The battery of a small drone rests on a smooth metal deck and slides in hard turns. Something thin between the two has to stop that. Positions are from the craft's centre, y forward.

- Battery: 13 g, centred at y -7, pulled down by two bands that cross the deck's edges near y 9.6 and -13.4.
- The deck is 18 mm wide from y 7.4 to -11.6. Behind the rear band it widens to 20.4 mm near y -16.5, is still 17.8 mm at y -21.3, draws in sharply to 12.3 mm at y -23.5, then tapers to 8.4 mm at y -28.8. It has weight-saving openings. On each side these cover x 1.6 to 5.3 from y 7.6 to -3.4, and x 1.6 to 5.5 from y -2.8 to -14.4. A central one runs from y -12.1 to -26.8, up to 10.2 mm wide. A front one begins at y 15, 4 mm either side of the middle, and at y 16.8 on the middle line.
- Screw heads 4 mm across at (±9, 15.6) and (0, -33.6) stay accessible.
- It must stay on the deck when the battery is changed.
- Outdoors, dust and grass; 3,000 a year.

Grip and little weight are the whole task, so this is self-adhesive EPDM sheet, 0.6 mm thick. Grooves 0.3 mm wide and 0.3 mm deep cross at right angles, 1.25 mm apart, and leave diamonds 0.95 mm across that bite on the battery's wrap. Half the thickness stays whole under them and holds the pad together.

It is about 47 mm long and 17.2 mm wide along the deck, which keeps its edge 0.4 mm inside the metal. It narrows at the bands and widens to 20 mm behind the rear one; at the bands and round the tail its edge stays about 0.2 mm inside. Its front edge runs just short of the front opening, and it ends short of all the screw heads. The openings repeat those of the deck, since rubber over a hole would only add weight.

A laser engraves the tread and then cuts windows and outline in the same job, with no die to make.

The part in build123d (millimetres):

```python
"""Battery pad."""

import math
from build123d import *

DECK_WINDOWS = [[(1.6, 7.6, 0.6), (5.3, 5.8, 0.6), (5.3, 0.2, 0.6), (1.6, -3.4, 0.6)], [(1.6, -6.4, 0.6), (5.5, -2.8, 0.6), (5.5, -14.4, 0.6), (1.6, -10.4, 0.6)]]
TAIL_WINDOW = [(0, -12.1, 0.8), (5.1, -16.6, 0.6), (4.7, -19.2, 0.6), (2.7, -21.2, 0.6), (2.4, -24.8, 0.6), (0, -26.8, 0.6)]
PAD_EDGE = [(0, 16.7, 1), (7.7, 13.2, 1), (7.7, 8.5, 0.6), (8.6, 7.3, 0.6), (8.6, -11.7, 0.6), (7.5, -13.5, 0.8), (8.9, -14.5, 1), (10.1, -16.3, 1), (8.6, -21.6, 1),
            (5.6, -23.4, 4), (4.1, -28.5, 0.6), (0, -30.9, 1)]
PAD_T, TREAD_H, TREAD_PITCH, TREAD_GROOVE, TREAD_GROOVES = 0.6, 0.3, 1.25, 0.3, 40
DOWN = (Align.CENTER, Align.CENTER, Align.MAX)


def outline(corners, closed=True):
    """Lines through corners (x, y, radius), each rounded by its radius: a face, or the edges of an open run."""
    points, runs = [Vector(c[0], c[1]) for c in corners], []
    for k, (point, corner) in enumerate(zip(points, corners)):
        if len(corner) < 3 or not corner[2]:
            runs.append((point, point, None))
            continue
        back, on = (points[k - 1] - point).normalized(), (points[(k + 1) % len(points)] - point).normalized()
        half = math.radians(back.get_angle(on)) / 2
        start, end = (point + way * (corner[2] / math.tan(half)) for way in (back, on))
        runs.append((start, end, Edge.make_three_point_arc(start, point + (back + on).normalized() * (corner[2] / math.sin(half) - corner[2]), end)))
    edges = []
    for k, (_, end, arc) in enumerate(runs):
        edges += [arc] if arc else []
        edges += [Edge.make_line(end, runs[(k + 1) % len(runs)][0])] if closed or k + 1 < len(runs) else []
    if not closed:
        return edges
    face = Face(Wire(edges))
    return face if face.normal_at().Z > 0 else -face


def flipped(corners):
    return [(-x, *rest) for x, *rest in reversed(corners)]


def symmetric(half):
    return outline(half + flipped([c for c in half if c[0]]))


def pair(corners):
    return [outline(corners), outline(flipped(corners))]


def deck_windows():
    return [*(face for corners in DECK_WINDOWS for face in pair(corners)), symmetric(TAIL_WINDOW)]


with BuildPart() as pad:
    with BuildSketch():
        add(symmetric(PAD_EDGE))
        add(deck_windows(), mode=Mode.SUBTRACT)
    extrude(amount=PAD_T)
    for turn in (45, -45):  # crossed grooves leave the diamond tread
        with Locations(Location((0, 0, PAD_T), (0, 0, turn))):
            with GridLocations(TREAD_PITCH, 0, TREAD_GROOVES, 1):
                Box(TREAD_GROOVE, TREAD_GROOVES * TREAD_PITCH, TREAD_H, align=DOWN, mode=Mode.SUBTRACT)

result = pad.part
```
